- Joins a toy robot's arm, a drinking straw, to its body. The child swings the arm up and down at the body's side and it stays there.
- Datum: the axis of an M2.5 × 12 bolt, at the outer face of a lug.
- Lug: 8.4 mm wide and round at its free end, with a six-sided pocket 5.2 mm across flats and 1 mm deep round the bolt. Its sides run straight to the body, where a rib rises past the lug's outer face, 3.6 mm from the bolt's axis.
- The fitting goes under the bolt's 5 mm head. Lugs and nut take 7.3 mm of the bolt's length.
- Straw: polypropylene, 6.1 mm outside, 5.7 mm bore. It leaves at right angles to the bolt.
- Arm and hand weigh 2 g and reach about 100 mm: 2 N mm at the bolt.
- The straw must hold against a child's tug, without glue.
- 300,000 a year.

Friction under the bolt's head holds the arm. With 20 N of clamping, a friction of 0.2 and a mean radius near 2 mm, it resists 8 N mm against the 2 needed.

That counts only while the bolt stands still. At 20 N a plain thread unscrews at 20 × (0.2 × 1.27 − 0.45 / (2π)) = 3.65 N mm, less than the head's 8, so the arm would take the bolt round with it. A quarter turn the wrong way would slacken it by 0.11 mm; the 20 N would be lost and the arm could drop. The bolt's designer is therefore asked for a nylon locking patch where the nut sits, 8 to 10 mm below the head, good for 10 N mm or more. With it the thread holds to 3.65 + 10 = 13.65 N mm, so the arm slips under the head and the bolt stays put.

The eye is 3 mm thick, and 7 mm across to pass the body's rib by 0.1 mm. The bolt could spare 4.7 mm, so it still stands 1.7 mm past its nut. A round pilot, 5 mm across and 1 long, turns in the lug's six-sided pocket and keeps the fitting centred.

The spigot is 5.9 mm across and 8 long, 0.2 tight in the straw, with a small barb near its end. The straw stops on a collar 6.4 mm from the bolt's axis. The collar is thicker than the eye, so both sides are faced back to 9 mm round the bolt; this clears the 8.4 mm lug until the arm is straight up or down. Beyond that the collar meets the lug's straight side.

It is moulded in ABS and parted through the spigot's axis. One slide cores the spigot to keep its wall even.

CAD program (build123d, mm):

```python
"""Shoulder fitting.

The origin is on the bolt's axis in the middle of the eye, 1.5 mm outside the lug's face; +z points to the bolt's head and +x along the straw.
"""

import math
from build123d import *

DRAFT = 1  # degrees, on the spigot's core
STRAW_GRIP = 0.2
LEAD_IN = 0.3
BOLT_HOLE_D = 2.7
NUT_AF = 5
LUG_R = 4.2
LUG_POCKET = 1
STRAW_D = 6.1
STRAW_WALL = 0.2
SPIGOT_L, SPIGOT_CORE_D, SPIGOT_BARB = 8, 3.2, 0.07
SHOULDER_R, SHOULDER_T, SHOULDER_L = 3.5, 3, 6.4
UP = (Align.CENTER, Align.CENTER, Align.MIN)
DOWN = (Align.CENTER, Align.CENTER, Align.MAX)
CUT = Mode.SUBTRACT


def tan(degrees):
    return math.tan(math.radians(degrees))


def post(spots, d, root, tip, mode=Mode.ADD, draft=DRAFT):
    """Round bosses or cored holes along z, of diameter d at the root and narrower at the tip."""
    length = abs(tip - root)
    with Locations(*[Location((u, v, root), (0 if tip > root else 180, 0, 0)) for u, v in spots]):
        if draft:
            Cone(d / 2, d / 2 - length * tan(draft), length, align=UP, mode=mode)
        else:
            Cylinder(d / 2, length, align=UP, mode=mode)


def bore(spots, d, start, end):
    """Holes formed by plain core pins."""
    post(spots, d, start, end, CUT, 0)


def straw_spigot(start, shoulder):
    """A collar along x from start to shoulder, then the barbed spigot that is pushed into a straw."""
    r, end = (STRAW_D - 2 * STRAW_WALL + STRAW_GRIP) / 2, shoulder + SPIGOT_L
    with BuildPart() as spigot:
        with BuildSketch():
            Polygon((start, 0), (end, 0), (end, r - 0.5), (end - 1.5, r + SPIGOT_BARB), (end - 1.6, r), (shoulder, r),
                    (shoulder, STRAW_D / 2), (start + 1.5, STRAW_D / 2), (start + 0.05, 1.3), align=None)
        revolve(axis=Axis.X)
    return spigot.part


def spigot_core(start, shoulder, past=0.0):
    """The pin that cores a spigot out."""
    with BuildPart() as pin:
        with Locations(Plane.YZ.offset(shoulder + SPIGOT_L)):
            length = shoulder + SPIGOT_L - start - 2.2
            Cone(SPIGOT_CORE_D / 2 - length * tan(DRAFT), SPIGOT_CORE_D / 2, length, align=DOWN)
            if past:
                Cylinder(SPIGOT_CORE_D / 2, past, align=UP)
    return pin.part


SHOULDER_SPIGOT = (LUG_R - 0.8, SHOULDER_L)

with BuildPart() as fitting:
    with BuildSketch():
        Circle(SHOULDER_R)
        Polygon((0, -2.6), (LUG_R + 1, -2.6), (LUG_R + 1, 2.6), (0, 2.6), align=None)
    extrude(amount=SHOULDER_T / 2, both=True)
    add(straw_spigot(*SHOULDER_SPIGOT))
    for side in (-1, 1):  # spot faces for the lug and the bolt's head
        post([(0, 0)], 2 * LUG_R + 0.6, side * STRAW_D / 2, side * SHOULDER_T / 2, CUT, 2)
    post([(0, 0)], NUT_AF, -SHOULDER_T / 2, -SHOULDER_T / 2 - LUG_POCKET, draft=5)  # turns in the lug's pocket
    bore([(0, 0)], BOLT_HOLE_D, -SHOULDER_T, SHOULDER_T)
    post([(0, 0)], BOLT_HOLE_D + 2 * LEAD_IN, SHOULDER_T / 2, SHOULDER_T / 2 - 0.4, CUT, 45)
    add(spigot_core(*SHOULDER_SPIGOT), mode=CUT)

result = fitting.part
```
